One scissor arm of a lift is split into two equal plates, which straddle a 15 mm middle link. This part is one of those plates.

- Three parallel 16 mm pins lie in line, 75 mm apart.
- The first end pin is fixed in the frame, and the plate swings on it through 30°. The middle and far pins must turn with the plate.
- Worst load on one plate, with the pallet off centre: 13.3 kN at the fixed pin, 13 kN at the middle pin, 2.7 kN at the far pin.
- Room: seats lie 17 mm from the axes of the end pins. Sideways there are 16.5 mm between the shim on the middle link and a girder.
- Half a million lifts, with no greasing at the pins.
- 1200 needed a year.

The plate needs three accurate eyes in a hard-loaded, narrow shape. I mill it from flat bar of 42CrMo4 bought quenched and tempered, so nothing distorts afterwards. All three eyes are reamed in one set-up, which keeps their spacing equal from plate to plate.

Two eyes are 16 mm and hold their pins without a bush. The third is 18 mm and takes a dry composite bush, because only there does the plate turn on its pin. Over 10 mm of width that bush sees 13,300 / (16 x 10) = 83 MPa.

The ends have a 15 mm radius, 2 mm inside the room left by the seats. Beside the 18 mm eye, 12 x 10 mm of metal remains, at 111 MPa nominal.

The middle swells to a 22 mm radius, because bending peaks there and the eye takes metal away. A thickness of 10 mm leaves 6.5 mm to the girder.

The part in build123d (millimetres):

```python
"""Twin link."""

import math
from build123d import *

def sind(a):
    return math.sin(math.radians(a))


def cosd(a):
    return math.cos(math.radians(a))


HANG = (Align.CENTER, Align.CENTER, Align.MAX)
LEAD_IN = 0.5
LINK_L = 150
LINK_END_R = 15
LINK_MID_R = 22
LINK_BUSH_D = 18
PIN_D = 16
TWIN_T = 10


def spots(face, points):
    """Places on a face, which is a height or a place of its own."""
    return [(face if isinstance(face, Location) else Pos(0, 0, face)) * Pos(*p) for p in points]


def drilled(face, points, d, depth):
    with Locations(*spots(face, points)):
        Cylinder(d / 2, depth, align=HANG, mode=Mode.SUBTRACT)


def chamfered(face, points, d):
    """A 90 degree mouth, d across."""
    with Locations(*spots(face, points)):
        Cone(d / 8, d / 2, 3 * d / 8, align=HANG, mode=Mode.SUBTRACT)


LINK_EYES = [(k * LINK_L / 2, 0) for k in (-1, 0, 1)]
TWIN_BORES = [PIN_D, PIN_D, LINK_BUSH_D]
thickness = TWIN_T
eyes = TWIN_BORES

lean = math.degrees(math.asin((LINK_MID_R - LINK_END_R) / (LINK_L / 2)))
(ex, ey), (mx, my) = (LINK_L / 2 + LINK_END_R * sind(lean), LINK_END_R * cosd(lean)), (LINK_MID_R * sind(lean), LINK_MID_R * cosd(lean))
with BuildPart() as link:
    with BuildSketch():
        with BuildLine():
            for s in (1, -1):
                ThreePointArc((s * ex, ey), (s * (LINK_L / 2 + LINK_END_R), 0), (s * ex, -ey))
                ThreePointArc((-mx, s * my), (0, s * LINK_MID_R), (mx, s * my))
                Line((s * mx, my), (s * ex, ey))
                Line((s * mx, -my), (s * ex, -ey))
        make_face()
    extrude(amount=thickness, dir=(0, 0, 1))
    for at, d in zip(LINK_EYES, eyes):
        drilled(thickness, [at], d, thickness)
        chamfered(thickness, [at], d + 2 * LEAD_IN)

result = link.part
```
